- Lower housing of a pad drive in a window cleaning robot; it also closes a suction chamber (2.8 kPa) round the output shaft.
- Datum: pad axis; heights from the chamber's top face. The opening there is 20.5 across and 2 deep, ringed by foam 20.2 x 30 x 2.
- Output bearing 8 x 16 x 5, at −5 to 0.
- Gear pins 4 x 20 at (−27.9, 2.4) and (−26, 24), from height 1.3. A lid holds their tops and meets this part at 7.
- Gears: 45.3 across on the pad axis from 4.5 up; 14.7 from 4, then 34.6 from 13, on the first pin; 24 from 7.6 on the second.
- Motor at y = 39.8, height 10.5, shaft towards −x, face at x = −9: boss 10, two M2.5 holes 16 apart. Its worm, 10.8 across, is already on.
- Pillars, tops at 5: (23, 21.3), (−34, −20.5), (−22, 56.2).
- Output 2.4 N m at peak. 100,000 a year.

Gear centres must stay put under 2.4 N m, so I mould the case in glass-filled nylon, with walls of 1.8 mm and a floor of 2.

A spigot of about 20 mm goes down through the chamber's opening and holds the bearing. Six crush ribs grip its ring by 0.04 mm. At its foot the bore between the ribs is close, 0.04 to 0.05 mm clear, so that little air slips past. A bead round the spigot squeezes the foam by 0.75 mm. The pins press into seats of 3.96.

The worm is wider than the motor's boss, so it can't pass through a round hole. The motor's wall therefore has a slot that is open at the top, and motor and worm drop in together. One slide in the mould forms that face and its screw holes.

Three ears, 2 mm thick, sit on the pillars, and their screws also pass through the lid. Two pilot holes take screws that hold the lid before the gearbox is fitted.

The part in FreeCAD (millimetres):

```python
"""Gear case. z = 0 is the window's glass; the brief's heights start 23 above it, at the chamber's top face (LID_TOP)."""

import math
import FreeCAD as App
import Part
from FreeCAD import Vector

DRAFT = 1
FINE_DRAFT = 0.6
BIG_HOLE = 3.3
SMALL_PILOT = 1.7
RIB_R, CRUSH = 0.8, 0.04  # crush ribs
LID_TOP = 23
UNIT_Z = 24.5
GASKET_T = 2
SQUEEZE = 0.75
PORT_GASKET_W = 5
WORM_MODULE = 0.8
WORM_D = 9.2
WORM_TEETH = 28
FIRST_MODULE, FIRST_PINION, FIRST_WHEEL = 0.8, 12, 42
LAST_MODULE, LAST_PINION, LAST_WHEEL = 1, 12, 44
SHIFT = 0.35
TIP_ROOM = 0.85
MIDDLE_ANGLE, WORM_WHEEL_ANGLE = 175, 85
CASE_WALL = 1.8
CASE_FLOOR = 26.5
SPLIT_Z = 30
CASE_ROOF = 41
EAR_T = 2
SPIGOT_D, SPIGOT_Z = 20, 16.5
BEARING_OD = 16
BEARING_W = 5
BEARING_Z = (18, 36)
END_FLOAT = 0.2
PIN_Z = 24.3
PIN_SEAT = 3.96
PIN_BOSS = 7.5
MIDDLE_Z = 27
WORM_WHEEL_Z = 30.6
MOTOR_X, MOTOR_Z, MOTOR_WALL = -9, 33.5, 2
MOTOR_BOSS = 10
MOTOR_HOLES = 16
CASE_MOUNTS = [(23, 21.3), (-34, -20.5), (-22, 56.2)]
CASE_SCREWS = [(20, -20), (-43.6, 29)]


def tan(angle):
    return math.tan(math.radians(angle))


def polar(r, angle, about=(0, 0)):
    return about[0] + r * math.cos(math.radians(angle)), about[1] + r * math.sin(math.radians(angle))


def heading(a, b):
    return math.degrees(math.atan2(b[1] - a[1], b[0] - a[0]))


MIDDLE_AT = polar(LAST_MODULE * (LAST_PINION + LAST_WHEEL) / 2, MIDDLE_ANGLE)
WORM_WHEEL_AT = polar(FIRST_MODULE * (FIRST_PINION + FIRST_WHEEL) / 2, WORM_WHEEL_ANGLE, MIDDLE_AT)
WORM_WHEEL_R = WORM_MODULE * WORM_TEETH / 2
MOTOR_Y = WORM_WHEEL_AT[1] + WORM_WHEEL_R + WORM_D / 2


def outline(arcs, z, grow=0):
    """A closed wire of tangent arcs, with lines across the gaps.

    Each arc is (centre, radius, first angle, last angle). The angles are those of
    the outward normal, and the radius is negative where the outline is hollow.
    """
    sweeps = [[Vector(*polar(r + grow, a, centre), z) for a in (a0, (a0 + a1) / 2, a1)] for centre, r, a0, a1 in arcs]
    edges = []
    for i, (start, middle, end) in enumerate(sweeps):
        before = sweeps[i - 1][2]
        if before.distanceToPoint(start) > 1e-5:
            edges.append(Part.LineSegment(before, start).toShape())
        edges.append(Part.Arc(start, middle, end).toShape())
    return Part.Wire(edges)


def prism(arcs, z0, z1, draft=DRAFT):
    """The outline, drawn from z0 to z1 and narrowing by the draft on its way."""
    return Part.makeLoft([outline(arcs, z0), outline(arcs, z1, -abs(z1 - z0) * tan(draft))], True, True)


def posts(spots, d, root, tip, draft=FINE_DRAFT):
    """Round bosses that are d across at their tip. Root and tip are heights."""
    h = abs(tip - root)
    way = Vector(0, 0, tip - root)
    return [Part.makeCone(d / 2 + h * tan(draft), d / 2, h, Vector(x, y, root), way) for x, y in spots]


def holes(spots, d, z0, z1):
    return [Part.makeCylinder(d / 2, z1 - z0, Vector(x, y, z0)) for x, y in spots]


def turned(points):
    """A section of (radius, height) points, revolved about z."""
    corners = [Vector(r, 0, z) for r, z in points]
    section = Part.Face(Part.makePolygon(corners + corners[:1]))
    return section.revolve(Vector(0, 0, 0), Vector(0, 0, 1), 360)


def ridge(r0, r1, root, tip):
    lean = abs(tip - root) * tan(DRAFT)
    return turned([(r0 - lean, root), (r1 + lean, root), (r1, tip), (r0, tip)])


def crush_ribs(r, root, tip):
    """Six round ribs in a moulded seat, which give way to a bearing of radius r."""
    lead = tip - 0.6
    rib = turned([(0, root), (RIB_R, root), (RIB_R, lead), (RIB_R - 0.3, tip), (0, tip)])
    rib = rib.translated(Vector(r + RIB_R - CRUSH, 0, 0))
    return [rib.rotated(Vector(0, 0, 0), Vector(0, 0, 1), 60 * k) for k in range(6)]


def bar(a, b, w):
    """Outline of a round-ended ear between two places."""
    way = heading(a, b)
    return [(b, w / 2, way - 90, way + 90), (a, w / 2, way + 90, way + 270)]


def level(part, z):
    return [e for e in part.Edges if abs(e.BoundBox.ZMin - z) < 0.01 and abs(e.BoundBox.ZMax - z) < 0.01]


def sealing_bead(spigot_d):
    r = (spigot_d + PORT_GASKET_W) / 2
    return ridge(r - 0.7, r + 0.7, UNIT_Z, LID_TOP + GASKET_T - SQUEEZE)


def case_room(grow):
    """The room that the gears and the worm take, in plan."""
    left, right = WORM_WHEEL_AT[0] - WORM_WHEEL_R - 1.8, MOTOR_X - CASE_WALL
    top = MOTOR_Y + 11.2
    last_r = LAST_MODULE * (LAST_WHEEL / 2 + 1 - SHIFT) + TIP_ROOM
    first_r = FIRST_MODULE * (FIRST_WHEEL / 2 + 1 - SHIFT) + TIP_ROOM
    # Centres of the fillets in the three hollow corners
    f = 3
    a, b, c = last_r + f, first_r + f, math.dist((0, 0), MIDDLE_AT)
    low_angle = MIDDLE_ANGLE + math.degrees(math.acos((a**2 + c**2 - b**2) / (2 * a * c)))
    low = polar(a, low_angle)
    east = (right + f, math.sqrt(a**2 - (right + f)**2))
    west = (left - f, MIDDLE_AT[1] + math.sqrt(b**2 - (left - f - MIDDLE_AT[0])**2))
    east_angle = heading((0, 0), east)
    west_angle = heading(MIDDLE_AT, west)
    middle_end = heading(MIDDLE_AT, low) + 360
    arcs = [
        ((0, 0), last_r, low_angle - 360, east_angle),
        (east, -f, east_angle, 0),
        ((right - 0.6, top - 0.6), 0.6, 0, 90),
        ((left + 12, top - 12), 12, 90, 180),
        (west, -f, 180, west_angle),
        (MIDDLE_AT, first_r, west_angle, middle_end),
        (low, -f, middle_end, low_angle),
    ]
    return [(centre, r + grow, a0, a1) for centre, r, a0, a1 in arcs]


def case_ears(spots, w):
    inward = [(0, 0), MIDDLE_AT, (WORM_WHEEL_AT[0], MOTOR_Y), (WORM_WHEEL_AT[0], WORM_WHEEL_AT[1] + 5)]
    return [bar(min(inward, key=lambda c: math.dist(c, at)), at, w) for at in spots]


PINS = [MIDDLE_AT, WORM_WHEEL_AT]
MOTOR_WALL_W, MOTOR_WALL_TOP = 23.6, CASE_ROOF - 0.2

case = prism(case_room(CASE_WALL), SPLIT_Z, UNIT_Z)
ears = [prism(ear, SPLIT_Z, SPLIT_Z - EAR_T) for ear in case_ears(CASE_MOUNTS, 8)]
ears += [prism(ear, SPLIT_Z, UNIT_Z + 0.5) for ear in case_ears(CASE_SCREWS, 5.6)]
case = case.multiFuse(ears).removeSplitter()
case = case.cut(prism(case_room(0), SPLIT_Z, CASE_FLOOR)).removeSplitter()
case = case.makeFillet(0.45, level(case, CASE_FLOOR))
for hole in holes(CASE_MOUNTS, BIG_HOLE, UNIT_Z, SPLIT_Z) + holes(CASE_SCREWS, SMALL_PILOT, UNIT_Z, SPLIT_Z):
    case = case.cut(hole)

# Spigot with the lower bearing's seat, whose close foot keeps air from passing the ribs
case = case.multiFuse(posts([(0, 0)], SPIGOT_D - 0.1, UNIT_Z, SPIGOT_Z) + [sealing_bead(SPIGOT_D)]).removeSplitter()
r, z = BEARING_OD / 2, BEARING_Z[0] - END_FLOAT
case = case.cut(turned([(0, SPIGOT_Z), (r - 1.1, SPIGOT_Z), (r - 1.1, z), (r + 0.04, z), (r + 0.05, z + 1.2), (r + 0.15, z + 1.5), (r + 0.25, CASE_FLOOR), (0, CASE_FLOOR)]))
case = case.multiFuse(crush_ribs(r, z, z + BEARING_W + 1)).removeSplitter()

# Seats of the gear pins, which the lid shuts in
bosses = posts(PINS, PIN_BOSS, UNIT_Z, PIN_Z - 1)
bosses += posts([MIDDLE_AT], PIN_BOSS, CASE_FLOOR, MIDDLE_Z - 0.1)
bosses += posts([WORM_WHEEL_AT], PIN_BOSS, CASE_FLOOR, WORM_WHEEL_Z - 0.1)
case = case.multiFuse(bosses).removeSplitter()
for hole in holes(PINS, PIN_SEAT, PIN_Z, SPLIT_Z + 1):
    case = case.cut(hole)

# Wall that takes the face of a 385 motor
sections = []
for z, lean in ((UNIT_Z, 0), (MOTOR_WALL_TOP, 1)):
    back = MOTOR_X - MOTOR_WALL - (MOTOR_Z - z) * tan(0.55)
    half = (MOTOR_WALL_W - 0.6 * lean) / 2
    sections.append(Part.makePolygon([
        Vector(back, MOTOR_Y - half, z),
        Vector(MOTOR_X, MOTOR_Y - half, z),
        Vector(MOTOR_X, MOTOR_Y + half, z),
        Vector(back, MOTOR_Y + half, z),
        Vector(back, MOTOR_Y - half, z),
    ]))
case = case.fuse(Part.makeLoft(sections, True, True)).removeSplitter()

r = MOTOR_BOSS / 2 + 0.05
depth = MOTOR_WALL + 0.3
start = Vector(MOTOR_X, MOTOR_Y - r, MOTOR_Z)
end = Vector(MOTOR_X, MOTOR_Y + r, MOTOR_Z)
end_top = Vector(MOTOR_X, MOTOR_Y + r + 0.3, MOTOR_Z + 8)
start_top = Vector(MOTOR_X, MOTOR_Y - r - 0.3, MOTOR_Z + 8)
slot = Part.Wire([
    Part.Arc(start, Vector(MOTOR_X, MOTOR_Y, MOTOR_Z - r), end).toShape(),
    Part.LineSegment(end, end_top).toShape(),
    Part.LineSegment(end_top, start_top).toShape(),
    Part.LineSegment(start_top, start).toShape(),
])
case = case.cut(Part.Face(slot).extrude(Vector(-depth, 0, 0)))
for side in (-1, 1):
    at = Vector(MOTOR_X, MOTOR_Y + side * MOTOR_HOLES / 2, MOTOR_Z)
    case = case.cut(Part.makeCylinder(1.4, depth, at, Vector(-1, 0, 0)))

result = case.removeSplitter()
Part.show(result)
```
